- Closes one 2 V lead-acid cell, carries its filler and lets four poles out. 48,000 a year.
- Datum: centre of the SAN container's top shoulder, z up. The shoulder is 207 × 230 mm. From it rises a tongue, 201 × 224 mm outside, 3.5 mm thick, 15 mm high. Rack footprint: 210 × 233 mm.
- Poles at x, y = ±55 mm have sleeves 32.0 mm across at the seal (32.4 at the foot), from z = -9 to 29. They rise 5 mm with age. Each has a 31 × 5 mm O-ring, squeezed 20%, under a gland spigot 39.9 mm across, 6.5 mm long.
- Central filler plug: 24 mm spigot; two lugs, 10 mm wide, 30 mm across, 7 mm below its flange. Quarter turn by hand. Its 36 mm gasket works at 3.5 mm.
- Probe port at (-85, -88): 8 mm; its stopper catches 9 mm down.
- Must hold 0.2 bar for one minute. Acid mist, -20 to 55 °C.

Four moving poles, a hand-turned filler and a gas-tight edge shape this lid. It is injection moulded in ABS, which stands acid mist and bonds to the SAN container.

A groove between skirt and lip takes the tongue, bedded in polyurethane. At 0.2 bar the lift is 0.02 × 194 × 217 = 842 N. The outer bond alone would see 842/(838 × 15) = 0.07 MPa.

Fixed poles would bend the 3.5 mm deck by 5 mm over at most the 23 mm between well and skirt: at least 3 × 3.5 × 5/23² = 10% strain. So each pole slides through a 33 mm hole, and its O-ring sits in a 40 mm well. The well is 13 mm deep, which leaves 6.5 mm for the ring under the gland.

The neck has a 24.6 mm bore and two slots for the lugs. Stops under its deck end the quarter turn, and 0.3 mm detents keep the lugs there. All lie in the line of draw, so the mould needs no slides.

CAD program (CadQuery, mm):

```python
"""Lid."""

import math
import cadquery as cq

DRAFT = 0.55
BOX_W = 207
BOX_D = 230
BOX_R = 10
BOX_WALL = 6.5
TONGUE_T = 3.5
LID_W, LID_D, LID_H, LID_R, LID_EDGE, LID_WALL = 210, 233, 20, 9.5, 4, 3.5
GLUE_GAP, LIP_T, LIP_H = 0.7, 2.4, 10  # the groove is filled with polyurethane
POLE_X, POLE_Y = 55, 55
WELL_D, WELL_DEEP, WELL_HOLE, WELL_WALL, WELL_LEAD = 40.2, 13, 33, 2.6, 0.8
NECK_D, NECK_H, NECK_DRAFT = 46, 13, 6
KEY_PLAY, KEY_LEAD, STOP_L, STOP_T, STOP_H = 0.3, 1, 6.5, 3.5, 4.5
DETENT_W, DETENT_H = 1.8, 0.3
PORT_AT, PORT_D, PORT_L = (-85, -88), 8, 9
SPIGOT_D = 24
EAR_REACH = 15
EAR_W = 10
POLES = [(x, y) for x in (-POLE_X, POLE_X) for y in (-POLE_Y, POLE_Y)]  # two negative, then two positive


def rounded_rect(width, depth, radius):
    return cq.Sketch().rect(width, depth).vertices().fillet(radius)


under, deck = LID_H - LID_WALL, LID_H + NECK_H - LID_WALL
top_plane = cq.Workplane("XY", origin=(0, 0, LID_H))
under_plane = cq.Workplane("XY", origin=(0, 0, under))
deck_plane = cq.Workplane("XY", origin=(0, 0, deck))

lid = (
    cq.Workplane("XY")
    .placeSketch(rounded_rect(LID_W, LID_D, LID_R))
    .extrude(LID_H, taper=1)
    .faces(">Z")
    .edges()
    .fillet(LID_EDGE)
)

# The container's tongue is glued between skirt and lip
inset = BOX_WALL - TONGUE_T - GLUE_GAP
lid = lid.cut(
    cq.Workplane("XY")
    .placeSketch(rounded_rect(BOX_W - 2 * inset, BOX_D - 2 * inset, BOX_R - inset))
    .extrude(under, taper=DRAFT)
)
inset = BOX_WALL + GLUE_GAP
lid = lid.union(
    cq.Workplane("XY", origin=(0, 0, under))
    .placeSketch(rounded_rect(BOX_W - 2 * inset, BOX_D - 2 * inset, BOX_R - inset))
    .extrude(-LIP_H, taper=DRAFT)
)
lid = lid.cut(
    cq.Workplane("XY", origin=(0, 0, under - LIP_H))
    .placeSketch(rounded_rect(BOX_W - 2 * (inset + LIP_T), BOX_D - 2 * (inset + LIP_T), 1.5))
    .extrude(LIP_H, taper=DRAFT)
)

# Wells for the pole seals
lid = (
    lid.copyWorkplane(under_plane)
    .pushPoints(POLES)
    .circle(WELL_D / 2 + WELL_WALL)
    .extrude(-(WELL_DEEP + WELL_WALL - LID_WALL), taper=1)
    .copyWorkplane(top_plane)
    .pushPoints(POLES)
    .circle(WELL_D / 2)
    .cutBlind(-WELL_DEEP, taper=DRAFT)
    .copyWorkplane(top_plane)
    .pushPoints(POLES)
    .cskHole(WELL_HOLE, WELL_D + 2 * WELL_LEAD, 60)
)

# Service port
lid = (
    lid.copyWorkplane(under_plane)
    .pushPoints([PORT_AT])
    .circle(PORT_D / 2 + 2)
    .extrude(-(PORT_L - LID_WALL), taper=1)
    .copyWorkplane(top_plane)
    .pushPoints([PORT_AT])
    .hole(PORT_D)
)

# Filler neck with the bayonet's keyhole, and stops at both ends of the quarter turn
neck_angle = math.radians(NECK_DRAFT)
neck_top = NECK_D / 2 - NECK_H * math.tan(neck_angle)
neck = (
    cq.Workplane("XZ", origin=(0, 0, LID_H))
    .polyline(
        [
            (0, 0),
            (NECK_D / 2, 0),
            (neck_top + math.sin(neck_angle), NECK_H - math.cos(neck_angle)),
            (neck_top - 1, NECK_H),
            (0, NECK_H),
        ]
    )
    .close()
    .revolve(360, (0, 0, 0), (0, 1, 0))
)
lid = lid.union(neck)
lid = lid.cut(
    cq.Workplane("XY", origin=(0, 0, under))
    .circle(NECK_D / 2 - LID_WALL)
    .extrude(NECK_H, taper=NECK_DRAFT)
)
stops = (
    cq.Workplane("XY", origin=(0, 0, deck))
    .moveTo((SPIGOT_D + STOP_L) / 2, -(EAR_W + STOP_T) / 2)
    .rect(STOP_L, STOP_T)
    .moveTo(EAR_W / 2 + KEY_PLAY + 0.1 + STOP_T / 2, -(SPIGOT_D + STOP_L) / 2)
    .rect(STOP_T, STOP_L)
    .extrude(-STOP_H, taper=DRAFT)
)
ramp = DETENT_H / math.tan(math.radians(30))
detent = (
    cq.Workplane("YZ")
    .polyline(
        [
            (EAR_W / 2, deck),
            (EAR_W / 2 + ramp, deck - DETENT_H),
            (EAR_W / 2 + DETENT_W - ramp, deck - DETENT_H),
            (EAR_W / 2 + DETENT_W, deck),
        ]
    )
    .close()
    .extrude(EAR_REACH)
)
for turn in (0, 180):  # a detent behind each locked ear, which rides over it as the gasket gives
    lid = lid.union(stops.rotate((0, 0, 0), (0, 0, 1), turn))
    lid = lid.union(detent.rotate((0, 0, 0), (0, 0, 1), turn))

keyhole = (
    cq.Sketch()
    .circle(EAR_REACH + KEY_PLAY)
    .rect(EAR_W + 2 * KEY_PLAY, NECK_D, mode="i")
    .circle(SPIGOT_D / 2 + KEY_PLAY)
    .clean()
)
lid = lid.cut(deck_plane.placeSketch(keyhole).extrude(LID_WALL, taper=-1, combine=False))
lid = lid.cut(deck_plane.placeSketch(keyhole).extrude(-DETENT_H, combine=False))
lid = lid.cut(
    cq.Workplane(
        obj=cq.Solid.makeCone(
            SPIGOT_D / 2,
            SPIGOT_D / 2 + KEY_PLAY + KEY_LEAD,
            2 * KEY_LEAD,
            pnt=cq.Vector(0, 0, LID_H + NECK_H - 2 * KEY_LEAD),
        )
    )
)

result = lid
```
